This shaft steers one wheel of a rover on sand: it links the wheel's bracket below to a strain wave gear's cup above, without lash. Heights run up from the bracket's face. The bracket has a 12 H8 bore, 12 mm deep, and six M4 screws on a 22 mm circle. A housing bore of 62 mm surrounds the shaft from 2 mm up; a 48 mm lip seal sits at 6 to 13 mm, and a 40 x 65 x 10 crossed roller bearing at 17 to 27. A retaining ring, 27.5 mm in bore and 6 mm thick, clamps the bearing with eight M3 screws on 33.5 mm. An encoder ring of 25 mm bore is centred at 42 mm. The cup seats at 47.5 mm, with an 11 mm hole and six M3 screws on 17 mm. Loads are 15 N m of torque and 59 N m of tilting; make eight a year.

Every joint between bracket and gear could slip or rattle, so I make the shaft in one piece. Stainless 420 resists rust and can be hardened where the seal's lip runs. It is turned and drilled, then seal track, bearing seat and upper spigot are ground at one setting, so the cup runs true to the bearing.

A 61 mm flinger at the foot fills the housing's bore to within 0.5 mm. Its groove holds grease and stops sand before the seal. A cone leads the lip onto the 48 mm track.

The bearing rests on a shoulder at 17 mm. Its seat ends at 26.7 mm, 0.3 below the ring's top, so the retainer clamps the ring and not the shaft. Above, the neck is 27 mm to pass the retainer, then 25 mm for the encoder ring.

A spigot of 10.99 mm centres the cup. Six M4 screws at 4 kN hold the bracket by friction: 6 x 4,000 x 0.15 x 0.011 = 40 N m.

CAD program (CadQuery, mm):

```python
"""Output shaft."""

import math
import cadquery as cq

PITCH = {2.5: 0.45, 3: 0.5, 4: 0.7, 5: 0.8, 6: 1, 8: 1.25}
CROSS = (40, 65, 10)
FIT = 0.03
CLOSE = 0.01
EDGE = 0.5  # lead-in chamfers
UP, DOWN = (0, 0, 1), (0, 0, -1)
PILOT_D, PILOT_L, OUTPUT_PCD, OUTPUT_SCREWS = 12, 8, 22, 6
FLINGER_D, FLINGER_L, FLINGER_GROOVE = 61, 5.5, (58, 2.5, 4)  # a labyrinth, packed with grease, in front of the seal
SEAL_D = 48
SEAL_SEAT = 62
TRACK_LEAD = (1, 2.1)
TRACK_R = 0.8
BEARING_Z = 17
BEARING_PINCH = 0.3
BEARING_TOP = BEARING_Z + CROSS[2]
RETAINER_PCD = 33.5
RETAINER_SCREWS = 8
NECK_D = 27
CUP_BORE = 11
CUP_SPIGOT = 2.2
CUP_SCREWS = 6
CUP_PCD, CUP_SCREW, CUP_THREAD, CUP_Z = 17, 3, 5.8, 47.5
RING_BORE = 25
RING_W = 6
READER_Z = 42

SEAT_END, RING_Z = BEARING_TOP - BEARING_PINCH, READER_Z - RING_W / 2
TRACK_END = BEARING_Z - TRACK_LEAD[1]


def tapped(pcd, count, z, way, m, length):
    """Cutters for a circle of tapped holes. Threads are plain, at their major diameter."""
    r, lift = m / 2, 0.5
    core = r - PITCH[m] / 2
    depth = length + 3 * PITCH[m]
    drill = (
        cq.Workplane("XZ")
        .polyline([
            (0, lift), (r, lift), (r, -length), (core, -length),
            (core, -depth), (0, -depth - core * math.tan(math.radians(20))),
        ])
        .close()
        .revolve(360, (0, 0, 0), (0, 1, 0))
        .val()
    )
    mouth = cq.Plane(origin=(0, 0, z), xDir=(1, 0, 0), normal=(0, 0, -way[2]))
    return (
        cq.Workplane(mouth)
        .polarArray(pcd / 2, 0, 360, count)
        .eachpoint(lambda loc: drill.moved(loc), True)
    )


# Pilot, flinger, seal's track with its cone, bearing's seat, neck, seat for the encoder ring,
# and the spigot that centres the flexspline.
pilot_r, flinger_r, seal_r = (PILOT_D - FIT) / 2, FLINGER_D / 2, SEAL_D / 2
seat_r, neck_r, ring_r, spigot_r = CROSS[0] / 2, NECK_D / 2, RING_BORE / 2, (CUP_BORE - CLOSE) / 2
top, edge = CUP_Z + CUP_SPIGOT, 0.3
skin = [
    (pilot_r - EDGE, -PILOT_L), (pilot_r, -PILOT_L + EDGE), (pilot_r, 0),
    (flinger_r - EDGE, 0), (flinger_r, EDGE),
    (flinger_r, FLINGER_L - EDGE), (flinger_r - EDGE, FLINGER_L),
    (seal_r, FLINGER_L), (seal_r, TRACK_END), (seal_r - TRACK_LEAD[0], BEARING_Z),
    (seat_r, BEARING_Z), (seat_r, SEAT_END - edge), (seat_r - edge, SEAT_END),
    (neck_r, SEAT_END), (neck_r, RING_Z - edge), (neck_r - edge, RING_Z),
    (ring_r, RING_Z), (ring_r, CUP_Z - edge), (ring_r - edge, CUP_Z),
    (spigot_r, CUP_Z), (spigot_r, top - edge), (spigot_r - edge, top),
]

shaft = (
    cq.Workplane("XZ")
    .polyline([(0, -PILOT_L), *skin, (0, top)])
    .close()
    .revolve(360, (0, 0, 0), (0, 1, 0))
)
shaft = (
    shaft.edges("%CIRCLE")
    .filter(lambda e: abs(e.radius() - seal_r) < 1e-3 and abs(e.Center().z - FLINGER_L) < 1e-3)
    .fillet(TRACK_R)
)

inner, low, high = FLINGER_GROOVE
shaft = shaft.cut(
    cq.Workplane("XY", origin=(0, 0, low)).circle(SEAL_SEAT / 2).circle(inner / 2).extrude(high - low)
)

shaft = (
    shaft.cut(tapped(OUTPUT_PCD, OUTPUT_SCREWS, 0, UP, 4, 8.2))
    .cut(tapped(RETAINER_PCD, RETAINER_SCREWS, SEAT_END, DOWN, 3, 6.6))
    .cut(tapped(CUP_PCD, CUP_SCREWS, CUP_Z, DOWN, CUP_SCREW, CUP_THREAD))
)

result = shaft
```
